- Holds the motor of a robot joint behind its gear, and keeps the two in line.
- Datum: front face, against the gear's fixed ring; sizes run rearward.
- Gear ring: spigot Ø89.99, 3 long, sealed by an O-ring of 1 mm cord. Twelve M5 screws on Ø100 clamp housing and ring together; they are driven from the rear with the stator in place.
- Shaft bearing: 40 × 52 × 7, from 4.5 to 11.5, bonded in.
- Stator: Ø85, from 12 to 35, bonded in. Its windings, between Ø65.6 and Ø81, stand out 5.5 at each end.
- Rear cap: Ø85 spigot, seated at 43.5; four M2.5 studs on Ø90.5, at 45°, reach 4 mm past that seat.
- The whole must pass a Ø117 bore.
- Torque 2.4 N m from the motor, 2.5 from a brake; motor heat leaves through this part.
- Make 800 a year.

Alignment decides this part: the gear pilot and the bearing seat are both H6 and bored on one axis. It is turned from 6061-T6 bar, which conducts the motor's heat, and anodised black.

A 7 mm flange of Ø110 takes the M5 screws and passes the Ø117 bore. Behind it the body drops to Ø96, leaving a 5.5 mm wall round the stator. The screw heads are 8.5 across on Ø100 and would foul that body, so twelve milled scallops make room for them; 2.7 mm of wall remains there.

The bearing stands in a boss of Ø60, with 4 mm of wall. Round it an annular well takes the front windings, so bearing and windings share the same length. The stator stops on a 1 mm ledge. A 0.8 mm step at the mouth of the pilot houses the O-ring. Four M2.5 threads in the rear rim lie between scallops.

The part in CadQuery (millimetres):

```python
"""Large motor housing. z runs rearward from the joint's output face; the housing's front face, the brief's datum, lies at z = 70."""

import cadquery as cq

SLIP = 0.04  # play of the bonded stator, added to its bore
BOND = 0.02
GREASE_GLAND = (1.3, 0.8)
PITCH = 0.45  # M2.5
CLEAR = 5.5  # M5
HEAD = 8.5  # M5, ISO 4762
SMALL_SCREW = 2.5  # thread of the four rear studs
STANDOFF_STUD = 6
MOTOR_RECESS = 3.5
MOTOR_FLANGE = 7

spline_pilot = 90
stator, stack, end_winding = 85, 23, 5.5
body, motor_flange, scallop, bearing_boss = 96, 110, 13, 60
front_bearing = (40, 52, 7)
spline_screws = (5, 30, 12, 100)  # size, length, count, circle

motor_z = 70
flange_z = motor_z + MOTOR_FLANGE
recess_z = motor_z + MOTOR_RECESS
front_bearing_z = recess_z + 1
stack_z = front_bearing_z + front_bearing[2] + 0.5
well_z = stack_z - end_winding - 1
rim_z = 113.5

# Pilot and bearing seat are bored on one axis; the seat holds the bearing over all but the last 0.5 of its width.
lead_in = 0.35
flange_r = motor_flange / 2
body_r = body / 2
stator_r = (stator + SLIP) / 2
ledge_r = (stator - 2) / 2
seat_r = (front_bearing[1] + BOND) / 2
lip_r = (front_bearing[1] - 3) / 2
pilot_r = spline_pilot / 2
gland_r = pilot_r + GREASE_GLAND[0]
gland_z = motor_z + GREASE_GLAND[1]

outline = [
    (flange_r - lead_in, motor_z),
    (flange_r, motor_z + lead_in),
    (flange_r, flange_z - lead_in),
    (flange_r - lead_in, flange_z),
    (body_r, flange_z),
    (body_r, rim_z - lead_in),
    (body_r - lead_in, rim_z),
    (stator_r + lead_in, rim_z),
    (stator_r, rim_z - lead_in),
    (stator_r, stack_z),
    (ledge_r + lead_in, stack_z),
    (ledge_r, stack_z - lead_in),
    # well for the windings
    (ledge_r, well_z),
    (bearing_boss / 2, well_z),
    (bearing_boss / 2, stack_z - 1),
    (seat_r + lead_in, stack_z - 1),
    (seat_r, stack_z - 1 - lead_in),
    (seat_r, front_bearing_z),
    (lip_r + lead_in, front_bearing_z),
    (lip_r, front_bearing_z - lead_in),
    (lip_r, recess_z + lead_in),
    (lip_r + lead_in, recess_z),
    (pilot_r, recess_z),
    (pilot_r, gland_z + lead_in),
    (pilot_r + lead_in, gland_z),
    (gland_r, gland_z),
    (gland_r, motor_z),
]
housing = cq.Workplane("XZ").polyline(outline).close().revolve(360, (0, 0, 0), (0, 1, 0))

# Scallops make room beside the motor for the heads of its screws.
size, _, count, circle = spline_screws
scallop_circle = circle - HEAD - 0.2 * size + scallop
scallops = (
    cq.Workplane("XY", origin=(0, 0, flange_z))
    .polarArray(scallop_circle / 2 + scallop / 2, 0, 360, count)
    .slot2D(2 * scallop, scallop)
    .extrude(rim_z - flange_z)
)
housing = housing.cut(scallops)

# motor screws
motor_screws = (
    cq.Workplane("XY", origin=(0, 0, motor_z))
    .polarArray(circle / 2, 0, 360, count)
    .circle(CLEAR / 2)
    .extrude(MOTOR_FLANGE)
)
housing = housing.cut(motor_screws)

# standoffs
standoff_depth = STANDOFF_STUD - 1
for d, depth in ((SMALL_SCREW, standoff_depth), (SMALL_SCREW - PITCH, standoff_depth + 2 * PITCH)):
    standoffs = (
        cq.Workplane("XY", origin=(0, 0, rim_z))
        .polarArray((stator + body) / 4, 45, 360, 4)
        .circle(d / 2)
        .extrude(-depth)
    )
    housing = housing.cut(standoffs)

result = housing
```
